- Two posts hold a perforated guard in front of a moving valve disc.
- Each stands on a 2 mm stainless wall, in a 6 mm hole; nothing may project inside.
- The guard is 1.5 mm sheet. Its inner face lies 55 mm from the wall, and an M4 × 8 screw holds it on each post from the front.
- Room: the disc is 76 mm in diameter and moves in and out, with its centre 44.5 mm from the post's axis.
- Load: a knock of 100 N sideways on the guard, shared by both posts.
- The guard comes off for service; the posts stay. Wet wiping.
- 200 a year.

The disc's edge comes within 6.5 mm of the post's axis, so the post must be slim. A diameter of 8 mm leaves 2.5 mm. Each post takes 50 N at 55 mm, or 2.75 N m, which makes 55 MPa at the root. Stainless 304 carries that and can be welded to the wall.

A pilot of 5.8 mm, 2 mm long, drops into the wall's hole. It places the post for welding and ends flush with the inside. The shoulder behind it sets the 55 mm.

The front is tapped M4 for 9 mm, with the drill going 2 mm deeper. The screw reaches 6.5 mm in, so it always clamps the sheet before it bottoms. The post is cut from 8 mm bright bar, so only the pilot and the thread are machined.

CAD program (FreeCAD, mm):

```python
"""Guard post."""

import FreeCAD as App
import Part
from FreeCAD import Vector

HEAD_T = 2
GUARD_T = 1.5
GUARD_FRONT = 56.5
GUARD_POST_D = 8
GUARD_POST_L = GUARD_FRONT - GUARD_T
GUARD_PILOT = 5.8
GUARD_TAP = 9


def step(d, low, high):
    """A round step or bore on the z axis."""
    return Part.makeCylinder(d / 2, high - low, Vector(0, 0, low))


part = step(GUARD_POST_D, 0, GUARD_POST_L)
part = part.fuse(step(GUARD_PILOT, -HEAD_T, 0))
part = part.cut(step(4, GUARD_POST_L - GUARD_TAP, GUARD_POST_L))  # M4
part = part.cut(step(3.3, GUARD_POST_L - GUARD_TAP - 2, GUARD_POST_L))

result = part.removeSplitter()
Part.show(result)
```
